A robot's roof is a thin plastic shell over a flat aluminium plate. Small props between them stop it from sagging.

- The shell's underside is 46 mm above the plate and is glued to the prop.
- The plate is 3 mm thick and has a 10 mm hole for each prop. Nothing may stick out under it.
- The shell must lift off for repairs with its props attached, without tools at the props.
- While the glue sets, the prop has to stand by itself and give way sideways a little, because a formed shell is never quite true.
- The load is a 5 kg bag set down on the roof, possibly right above one prop.
- Eight to a robot, 400 a year.

50 N is next to nothing for a post of this height, so gluing and locating decide its shape.

It is a cup of 24 mm diameter and 46 mm height with a 16 mm bore, open at the top. The 4 mm rim gives the glue 250 mm², and surplus can run inside. The broad foot lets it stand upright while the glue sets.

Below is a peg of 9.4 mm, 3 mm long. In the 10 mm hole it can shift by 0.3 mm each way, so the prop settles where the shell wants it, and it ends flush with the plate's underside. Nothing holds it down, so it lifts out with the shell.

I print it in PA12. The open bore lets the loose powder fall out, and a small part like this fits in the gaps between larger ones in the same build.

The part in build123d (millimetres):

```python
"""Roof prop. Its peg stands in the roof plate."""

from build123d import *

CUT = Mode.SUBTRACT
DECK_T = 3
WALL = 3
ROOF_TOP = 852
PROP_HOLE = 10
FRAME_TOP = 800


def rounds(points, d, z0, z1, mode=Mode.ADD):
    with Locations(*[(p[0], p[1], (z0 + z1) / 2) for p in points]):
        Cylinder(d / 2, abs(z1 - z0), mode=mode)


def holes(points, d, z0, z1):
    rounds(points, d, z0, z1, CUT)


def outline(points):
    """A polygon; a third number rounds that corner."""
    with BuildSketch() as s:
        with BuildLine():
            Polyline(*[p[:2] for p in points], close=True)
        make_face()
        for p in points:
            if len(p) > 2:
                fillet(s.vertices().sort_by_distance((*p[:2], 0))[0], p[2])
    return s.sketch


def turned(profile, mode=Mode.ADD):
    """Revolves (r, z) points about z."""
    revolve(Plane.XZ * outline(profile), Axis.Z, mode=mode)


def steps(z, *lengths):
    """Profile of a solid shaft from z on, through (diameter, up to z) steps."""
    profile = [(0, z)]
    for d, end in lengths:
        profile, z = profile + [(d / 2, z), (d / 2, end)], end
    return profile + [(0, z)]


high = ROOF_TOP - WALL - FRAME_TOP - DECK_T
with BuildPart() as p:
    turned(steps(-DECK_T, (PROP_HOLE - 0.6, 0), (24, high)))
    holes([(0, 0)], 16, 3, high)

result = p.part
```
